A flush service door closes an opening of 360 x 210 mm in the 1.5 mm steel side wall of a robot. This part sits behind the wall, gives the door its seat and takes its screws. Measure from the opening's lower rear corner, x forward, z up. The door is 1.5 mm thick and has six M3 screws at x 7 and 353, z 29, 105 and 185, driven from outside. The wall is flat from x -15 and is cut away from x 368. A ledge crosses it at z 215.5. A bracket, 30 mm wide and centred on x 118, is to be fixed to this part's inner face between z -11 and 7. A battery and its clamp come out through x 186 to 336, up to z 201. We build 200 robots a year.

A flat ring is enough here: the wall and the door have the same thickness, so a door lying on the ring comes flush by itself. It is laser-cut from 1.5 mm DC01, like the wall, and TIG welded behind it with short stitches along its rear, lower and front edges. Spot welds in this sheet want a lap of about 16 mm, and the ring has only 5 to 13. Above, a bead on the wall would stand in the ledge's place, so the upper edge is stitched last, from below, to the underside of the ledge.

Outside it measures 379 x 224 mm. It laps the wall by 13 mm at the rear but only 6 at the front, where the wall is cut away, and it stops 0.5 mm under the ledge. The doorway inside is 332 x 198 mm and reaches up to z 206, 5 mm above the battery's clamp.

At the sides 14 mm of ring shows in the opening, and the six 4.2 mm holes for M3 clinch nuts lie in the middle of it. The lower strip is 17 mm high because the bracket is welded there. The ring is coated after welding.

The model, in CadQuery:

```python
"""Door frame. The opening's lower rear corner lies at x = -290, z = 81; the ring meets the wall at y = 0 and grows toward -y, into the robot."""

import cadquery as cq

SHEET = 1.5
DOORWAY, DOOR_FRAME = (-276, 56, 89, 287), (-303, 76, 72, 296)  # x and z limits
DOOR_SCREWS = [(x, z) for x in (-283, 63) for z in (110, 186, 266)]
CLINCH_D = {3: 4.2, 4: 5.4, 5: 6.4}


def patch(x0, x1, z0, z1, radius):
    """A rounded rectangular plate between limits."""
    return (
        cq.Workplane("XZ")
        .center((x0 + x1) / 2, (z0 + z1) / 2)
        .rect(x1 - x0, z1 - z0)
        .extrude(SHEET)
        .edges("|Y")
        .fillet(radius)
    )


holes = cq.Workplane("XZ").pushPoints(DOOR_SCREWS).circle(CLINCH_D[3] / 2).extrude(SHEET)

frame = patch(*DOOR_FRAME, 3).cut(patch(*DOORWAY, 3)).cut(holes)

result = frame
```
